At each end of a track's two main beams, one end plate has to be screwed on across both, with a rubber-like buffer 200 mm above each beam's axis, and this part gives its screws something to hold in. The beam is a square tube, 90 mm inside with 5 mm inner corner radii; the end plate lies flat against the tube's end and has four M10 screws for each beam, at ±31 mm both ways from the tube's axis. When a carriage strikes the buffers at full speed, each upper screw pulls with about 5.4 kN. 160 are needed a year.

A 5 mm tube wall can't take M10 screws end-on, so the tube gets a solid end. The plug is laser-cut from 12 mm S235, which welds to the tube without preheating. It is 88 mm square with 7 mm corners, which leaves 1 mm of play a side in a tube of exact size. Stock tube isn't that true: 0.8 mm under size outside and 0.5 mm over in the wall leave a bore of 88.2 mm, and its inner corners can be rounder than 5 mm. A plug with only 0.1 mm of play a side, 89.8 mm square, would be 1.6 mm too big for that bore. The tube's own weld seam stands up inside as well. The seam is ground off where the plug goes, and the plug is shimmed central for the weld.

It sits flush with the tube's end, so the end plate bears on tube and plug alike. On square edges that would leave the weld no room: the bead would hold the end plate off, or be mostly lost in grinding it flat. So the plug's outer face has a 4 mm bevel at 45° all round, which is filled with weld and ground flush.

Twelve millimetres give the M10 threads 1.2 diameters of engagement, eight turns. That suits a pull of 5.4 kN. The holes go right through, so screw length isn't critical. They are drilled 8.5 mm and tapped after welding, from one jig for both beams, because heat would shift the pattern and scale the threads.

The model, in build123d:

```python
"""Beam plug."""

from collections import namedtuple
from build123d import *

DOWN = (0, 0, -1)
TUBE = 100
TUBE_WALL = 5
PLUG_PLAY, PLUG_CORNER = 2, 7  # enters stock tube at its tightest
PLUG_BEVEL = 4  # filled with weld and ground flush
PLUG_T = 12
LEVELLER_D = 30
LEVELLER_PITCH = 2
END_SCREW_PITCH = 62
ABSORBER_D = 33
ABSORBER_PITCH = 1.5
COARSE = {3: 0.5, 4: 0.7, 5: 0.8, 6: 1, 8: 1.25, 10: 1.5, 16: 2, ABSORBER_D: ABSORBER_PITCH, LEVELLER_D: LEVELLER_PITCH}
TAP_DRILL = {3: 2.5, 4: 3.3, 5: 4.2, 6: 5, 8: 6.8, 10: 8.5, 16: 14, ABSORBER_D: 31.5, LEVELLER_D: 28}
RUN_OUT = 2.5  # pitches of drilled hole under a blind thread
Holes = namedtuple("Holes", "points into d depth kind blind head", defaults=("drill", False, None))


def pair(pitch):
    return -pitch / 2, pitch / 2


PLUG_HOLES = [Holes([(x, y, PLUG_T) for x in pair(END_SCREW_PITCH) for y in pair(END_SCREW_PITCH)], DOWN, 10, PLUG_T, "tap")]
ON_BASE = (Align.CENTER, Align.CENTER, Align.MIN)


def facing(point, way):
    """A place whose z axis points the given way."""
    return Plane(origin=point, z_dir=way).location


def drill(*patterns):
    for holes in patterns:
        with Locations(*[facing(point, holes.into) for point in holes.points]):
            Cylinder(holes.d / 2, holes.depth, align=ON_BASE, mode=Mode.SUBTRACT)
            if holes.head:
                Cylinder(holes.head[0] / 2, holes.head[1], align=ON_BASE, mode=Mode.SUBTRACT)
            if holes.blind:
                Cylinder(pilot(holes) / 2, pilot_depth(holes), align=ON_BASE, mode=Mode.SUBTRACT)


def pilot(holes):
    return TAP_DRILL[holes.d] if holes.kind == "tap" else round(holes.d) - 0.2 if holes.kind == "ream" else holes.d


def pilot_depth(holes):
    return holes.depth + (RUN_OUT * COARSE[holes.d] if holes.kind == "tap" else 1)


def tube_bore(wall):
    size = TUBE - 2 * wall - PLUG_PLAY
    RectangleRounded(size, size, PLUG_CORNER)


with BuildPart() as plug:
    with BuildSketch():
        tube_bore(TUBE_WALL)
    extrude(amount=PLUG_T)
    chamfer(plug.edges().group_by(Axis.Z)[0], PLUG_BEVEL)  # the outer face is at z = 0
    drill(*PLUG_HOLES)

result = plug.part
```
